We need the two-pronged jaw of an underwater gripper, 30 a year. A single finger, 13 mm thick, closes between its prongs. With everything shut and the pivot axis as datum, the gripping plane is 41 mm below. The finger dips through that plane from 106 mm ahead, and its rounded tip is centred 159 mm ahead and 38 mm past it.

The pivot runs in two pressed bushes, 18 mm across and 14 mm long, with 3.8 mm flanges, between cheeks 45 mm apart. The body's floor is 18 mm behind the pivot axis, and 20.5 mm behind it from 4 mm below the axis downward. The drive is an 11 mm pin moving on a straight line 25 mm below the pivot, from 4.7 mm behind it to 15.2 mm ahead, for 42° of swing. The pin's ear is 21.6 mm wide. Sliding blocks on both its ends are 14.92 mm wide, 16 mm long and 7.4 mm deep.

Expect 18.5 kN from the pin in closing and 28.7 kN in opening, and 120 kg on either prong from any side. It must hold rope and 19 mm T-bars in silty sea water, and the bushes must be greased from outside.

A sideways pull on one prong sets the thickness at the front. Prongs of 11.5 mm each side of a 14 mm gap make the jaw 37 mm wide, which fits between the bush flanges. With 120 kg on one tip, the prong's root sees 1,177 × 54 / 463 = about 140 MPa in bending. The tip also hangs 50 mm below the middle of the root, and this twists it with 1,177 × 50 / 669 = about 88 MPa in shear. Together they come to about 205 MPa, against a yield of 700 MPa.

The blank is profile-cut from 45 mm plate of martensitic stainless (EN 1.4418, bought tempered) and then milled. The gap is sawn with an 80 mm disc cutter, so its root is an arc, between 105 and 110 mm ahead of the pivot. At the gripping plane the gap starts 110 mm ahead, where the finger has dipped by only about 0.1 mm. The prongs' inner edges are chamfered.

The same cutter radius forms the heel's 23 mm pocket, which gives the ear 0.7 mm of room each side. The 7 mm walls left there carry 15 mm wide slots for the blocks. In opening, the blocks press on the slots' front sides with at most 28,700 / cos 31° / (2 × 13 × 7) = about 185 MPa, which the steel bears. Grooves, a cross notch and a flute hold rope and T-bar, and a hole in the back takes a sunk grease nipple.

The part in FreeCAD (millimetres):

```python
"""Fork jaw."""

import FreeCAD as App
import Part
from FreeCAD import Vector
from math import asin, atan2, cos, degrees, hypot, radians, sin, sqrt

PIVOT_X, PIVOT_Z = 26, 41
POSE, FULL_OPEN = 22, 42  # each jaw's angle from shut: with the pins at PIVOT_X and DRIVE_X, and with the tips 170 apart; the part is drawn shut
DRIVE_X, DRIVE_Z = 21, 16  # actuation pins
LEVER = PIVOT_Z - DRIVE_Z
HEEL_LEAN = POSE - degrees(atan2(PIVOT_X - DRIVE_X, LEVER))  # a shut jaw's heel slot leans back by this
EDGE, BREAK = 0.5, 0.3  # chamfers
BLOCK_W = 15
BLOCK_H = 16
BLOCK_R = 1.5
BUSH_D = 18
JAW_W, JAW_CHAMFER = 37, 0.8
FACE_Y, BACK_Y = -PIVOT_Z, -15
BOSS_R, SPUR_AT, SPUR_R, HUMP_AT, HUMP_R = 15, (-2.5, 12.5), 4, (-9.5, -19), 35
WAIST_X, WAIST_R, BACK_R, CLAW_R = 70, 80, 77, 51
TIP_X, TIP_Y, TIP_R = 159, -79, 3.5
NOTCH_X, NOTCH_R, NOTCH_DEPTH, FRONT_LIP_R, REAR_LIP_R = 37.3, 7.5, 6.5, 4, 3  # a 19 mm T-bar (ISO 13628-8) seats on the lips
GROOVE_COUNT, GROOVE_X, GROOVE_PITCH, GROOVE_DEPTH = 17, 65, 6, 1.6
GROOVE_R = 1.6  # root of the grooves
FLUTE_R = 8
FLUTE_DEPTH = 4.5
FLUTE_FROM = 40
FORK_FLUTE_TO = 110
FLUTE_CHAMFER = 1.3
FLUTE_W = 2 * sqrt(FLUTE_R ** 2 - (FLUTE_R - FLUTE_DEPTH + FLUTE_CHAMFER) ** 2)  # under the chamfers
FORK_GAP, FORK_ROOT_AT = 14, (145, -22)
FORK_CHAMFER_FROM, FORK_RUN_OUT = (29, 16), 6  # degrees along back and claw at which the chamfers inside the fork run out, and in what radius
HEEL_R, HEEL_BACK, HEEL_CORNER_R = 40.5, -20, 7
HEEL_SLOT_DEPTH, HEEL_SLOT_ROOT_R, HEEL_SLOT_R, HEEL_SLOT_END = 8, 6, 2.2, 0.15  # one in each side; the wide radius lies where the wall is most bent
HAUNCH_Y, HAUNCH_R = -16, 12  # backs the heel's wall, which carries the closing force
HEEL_POCKET_W, HEEL_POCKET_AT, SAW_R = 23, (-24, -48), 40  # heel pocket and fork end in the arc of a disc cutter
NIPPLE_ANGLE, NIPPLE_BORE = 41, 8.2
NIPPLE_D = 6
NIPPLE_SEAT = 11.7
CLAW_AT = (TIP_X - sqrt((CLAW_R + TIP_R) ** 2 - (TIP_Y - FACE_Y + CLAW_R) ** 2), FACE_Y - CLAW_R)
BACK_AT = (TIP_X - sqrt((BACK_R - TIP_R) ** 2 - (TIP_Y - BACK_Y + BACK_R) ** 2), BACK_Y - BACK_R)


def heel_reach(angle):
    """From a pivot to its actuation pin with the jaws open by this angle."""
    return LEVER / cos(radians(angle - HEEL_LEAN))


HEEL_SLOT_FROM = LEVER - BLOCK_H / 2 + BLOCK_R - HEEL_SLOT_END - HEEL_SLOT_ROOT_R
HEEL_SLOT_TO = heel_reach(FULL_OPEN) + BLOCK_H / 2 - BLOCK_R + HEEL_SLOT_END + HEEL_SLOT_R
SIDES = (App.Placement(), App.Placement(Vector(0, 0, 0), App.Rotation(Vector(0, 1, 0), 180)))


def polar(r, angle, about=(0, 0)):
    return Vector(about[0] + r * cos(radians(angle)), about[1] + r * sin(radians(angle)), 0)


def round_outline(circles):
    """A face bounded clockwise by arcs of these circles (x, y, r) and their tangents; r < 0 is hollow."""
    normals = []
    for (xa, ya, ra), (xb, yb, rb) in zip(circles, circles[1:] + circles[:1]):
        ratio = (ra - rb) / hypot(xb - xa, yb - ya)
        ratio = round(ratio) if abs(ratio) > 1 - 1e-9 else ratio
        normals.append(degrees(atan2(yb - ya, xb - xa)) + 90 - degrees(asin(ratio)))
    edges = []
    for i, (x, y, r) in enumerate(circles):
        come, go = normals[i - 1], normals[i]
        turn = -((come - go) % 360) if r > 0 else (go - come) % 360
        end = polar(r, go, (x, y))
        edges.append(Part.Arc(polar(r, come, (x, y)), polar(r, come + turn / 2, (x, y)), end).toShape())
        *centre, radius = circles[(i + 1) % len(circles)]
        start = polar(radius, go, centre)
        if (start - end).Length > 1e-6:
            edges.append(Part.LineSegment(end, start).toShape())
    return Part.Face(Part.Wire(edges))


def jaw_circles():
    """The arcs of a jaw's outline, from the pivot over the back to the tip and home by the heel."""
    notch_y = FACE_Y + NOTCH_DEPTH - NOTCH_R

    def lip(r, side):
        return NOTCH_X + side * sqrt((NOTCH_R + r) ** 2 - (FACE_Y + r - notch_y) ** 2), FACE_Y + r, r

    corner_x = HEEL_BACK + HEEL_CORNER_R
    return [
        (0, 0, BOSS_R),
        (*SPUR_AT, SPUR_R),
        (*HUMP_AT, HUMP_R),
        (WAIST_X, WAIST_R + BACK_Y, -WAIST_R),
        (*BACK_AT, BACK_R),
        (TIP_X, TIP_Y, TIP_R),
        (*CLAW_AT, -CLAW_R),
        lip(FRONT_LIP_R, 1),
        (NOTCH_X, notch_y, -NOTCH_R),
        lip(REAR_LIP_R, -1),
        (0, 0, HEEL_R),
        (corner_x, -sqrt((HEEL_R - HEEL_CORNER_R) ** 2 - corner_x ** 2), HEEL_CORNER_R),
        (HEEL_BACK + HAUNCH_R, HAUNCH_Y, HAUNCH_R),
    ]


def jaw_outline():
    return round_outline(jaw_circles())


def groove_places():
    """The root of each groove, at even steps along the flat face and on round the claw."""
    places, root_r = [], CLAW_R + GROOVE_DEPTH
    for i in range(GROOVE_COUNT):
        x = GROOVE_X + i * GROOVE_PITCH
        turn = degrees(max(x - CLAW_AT[0], 0) / root_r)
        places.append(App.Placement(polar(root_r, 90 - turn, (min(x, CLAW_AT[0]), CLAW_AT[1])),
                                    App.Rotation(Vector(0, 0, 1), -turn)))
    return places


def groove_outline(more=0):
    """One 90 degree groove, with its rounded root at the origin."""
    apex, half = GROOVE_R * (sqrt(2) - 1) + more * sqrt(2), GROOVE_PITCH / 2 - 0.2 + 3 * more
    left, right = Vector(-half, apex - half, 0), Vector(half, apex - half, 0)
    start, middle, end = [polar(GROOVE_R + more, angle, (0, -GROOVE_R)) for angle in (135, 90, 45)]
    return Part.Wire([
        Part.LineSegment(left, start).toShape(),
        Part.Arc(start, middle, end).toShape(),
        Part.LineSegment(end, right).toShape(),
        Part.LineSegment(right, left).toShape(),
    ])


def groove_chamfers(sides):
    """What breaks the edges of these grooves (number, half width of the jaw there) on both sides."""
    top = groove_outline(-BREAK).translated(Vector(0, 0, EDGE + BREAK))
    cutter = Part.makeLoft([groove_outline(EDGE), top], True, True)
    places = groove_places()
    return [cutter.transformed((places[i] * side * App.Placement(Vector(0, 0, -half), App.Rotation())).toMatrix())
            for i, half in sides for side in SIDES]


def heel_slot_outline():
    corners = [(side * (BLOCK_W / 2 - r), y, r) for side, y, r in (
        (-1, -HEEL_SLOT_FROM - HEEL_SLOT_ROOT_R, HEEL_SLOT_ROOT_R), (1, -HEEL_SLOT_FROM - HEEL_SLOT_ROOT_R, HEEL_SLOT_ROOT_R),
        (1, HEEL_SLOT_R - HEEL_SLOT_TO, HEEL_SLOT_R), (-1, HEEL_SLOT_R - HEEL_SLOT_TO, HEEL_SLOT_R))]
    return round_outline(corners).rotated(Vector(0, 0, 0), Vector(0, 0, 1), -HEEL_LEAN)


def flute_slot(flute_to, y, r):
    """A slot along the flute, level with the jaw's face."""
    a, b = Vector(FLUTE_FROM, y, -r), Vector(flute_to, y, -r)
    c, d = Vector(flute_to, y, r), Vector(FLUTE_FROM, y, r)
    return Part.Wire([
        Part.LineSegment(a, b).toShape(),
        Part.Arc(b, Vector(flute_to + r, y, 0), c).toShape(),
        Part.LineSegment(c, d).toShape(),
        Part.Arc(d, Vector(FLUTE_FROM - r, y, 0), a).toShape(),
    ])


def jaw_plate(low, high):
    """The jaw's outline between two heights, with chamfered edges."""
    plate = jaw_outline().translated(Vector(0, 0, low)).extrude(Vector(0, 0, high - low))
    edges = [e for e in plate.Edges if abs(e.Vertexes[0].Z - e.Vertexes[-1].Z) < 1e-6]
    return plate.makeChamfer(JAW_CHAMFER, edges)


def root_zone(angles):
    """All of a jaw that lies behind these places on its back and claw."""
    back, claw = 90 - angles[0], 90 - angles[1]
    points = [Vector(-HEEL_R, -2 * HEEL_R, 0), polar(CLAW_R - 5, claw, CLAW_AT), polar(CLAW_R + 3, claw, CLAW_AT),
              polar(BACK_R - 5, back, BACK_AT), polar(BACK_R + 5, back, BACK_AT), Vector(0, HEEL_R, 0), Vector(-HEEL_R, HEEL_R, 0)]
    return Part.Face(Part.makePolygon(points + points[:1]))


def run_outs(angles, r, low, high):
    """The cones in which chamfers end, on faces that look up from high and down from low."""
    ends = (polar(BACK_R + r, 90 - angles[0], BACK_AT), polar(CLAW_R - r, 90 - angles[1], CLAW_AT))
    return [Part.makeCone(r - BREAK, r + JAW_CHAMFER + 1, JAW_CHAMFER + 1 + BREAK, end + Vector(0, 0, z), Vector(0, 0, up))
            for end in ends for z, up in ((high - JAW_CHAMFER - BREAK, 1), (low + JAW_CHAMFER + BREAK, -1))]


def finished_jaw(blank, flute_to, groove_sides):
    """What both jaws have: teeth, flute, heel, pivot bore and grease way."""
    groove = Part.Face(groove_outline()).translated(Vector(0, 0, -JAW_W)).extrude(Vector(0, 0, 2 * JAW_W))
    jaw = blank.cut([groove.transformed(place.toMatrix()) for place in groove_places()])

    heel_slot = heel_slot_outline().extrude(Vector(0, 0, HEEL_SLOT_DEPTH))
    jaw = jaw.cut([heel_slot.translated(Vector(0, 0, z)) for z in (JAW_W / 2 - HEEL_SLOT_DEPTH, -JAW_W / 2)])
    jaw = jaw.cut(groove_chamfers(groove_sides))

    flute_y = FACE_Y + FLUTE_DEPTH - FLUTE_R
    jaw = jaw.cut(Part.makeCylinder(FLUTE_R, flute_to - FLUTE_FROM, Vector(FLUTE_FROM, flute_y, 0), Vector(1, 0, 0)))
    low_y, low_r = FACE_Y - FLUTE_CHAMFER, FLUTE_W / 2 + 2 * FLUTE_CHAMFER
    rise = 2 * FLUTE_CHAMFER + EDGE
    jaw = jaw.cut(Part.makeLoft([flute_slot(flute_to, low_y, low_r), flute_slot(flute_to, low_y + rise, low_r - rise)], True, True))

    jaw = jaw.cut(Part.makeCylinder(SAW_R, HEEL_POCKET_W, Vector(*HEEL_POCKET_AT, -HEEL_POCKET_W / 2)))

    jaw = jaw.cut(Part.makeCylinder(BUSH_D / 2, 2 * JAW_W, Vector(0, 0, -JAW_W)))
    for side in (-1, 1):
        jaw = jaw.cut(Part.makeCone(BUSH_D / 2 + EDGE, BUSH_D / 2 - EDGE, 2 * EDGE,
                                    Vector(0, 0, side * JAW_W / 2), Vector(0, 0, -side)))

    out = polar(1, NIPPLE_ANGLE)
    jaw = jaw.cut(Part.makeCylinder(NIPPLE_BORE / 2, 5, out * NIPPLE_SEAT, out))
    jaw = jaw.cut(Part.makeCylinder(NIPPLE_D / 2, NIPPLE_SEAT, out * 5, out))
    return jaw.removeSplitter()


half_root = FORK_GAP / 2 + 2 * JAW_CHAMFER
root = jaw_outline().common(root_zone(FORK_CHAMFER_FROM)).Faces[0]
blank = root.translated(Vector(0, 0, -half_root)).extrude(Vector(0, 0, 2 * half_root))
blank = blank.cut(Part.makeCylinder(SAW_R, FORK_GAP, Vector(*FORK_ROOT_AT, -FORK_GAP / 2)))
blank = blank.cut(run_outs(FORK_CHAMFER_FROM, FORK_RUN_OUT, FORK_GAP / 2, -FORK_GAP / 2))
blank = blank.fuse(jaw_plate(FORK_GAP / 2, JAW_W / 2)).removeSplitter()
blank = blank.fuse(jaw_plate(-JAW_W / 2, -FORK_GAP / 2)).removeSplitter()

result = finished_jaw(blank, FORK_FLUTE_TO, [(i, JAW_W / 2) for i in range(GROOVE_COUNT)])
Part.show(result)
```
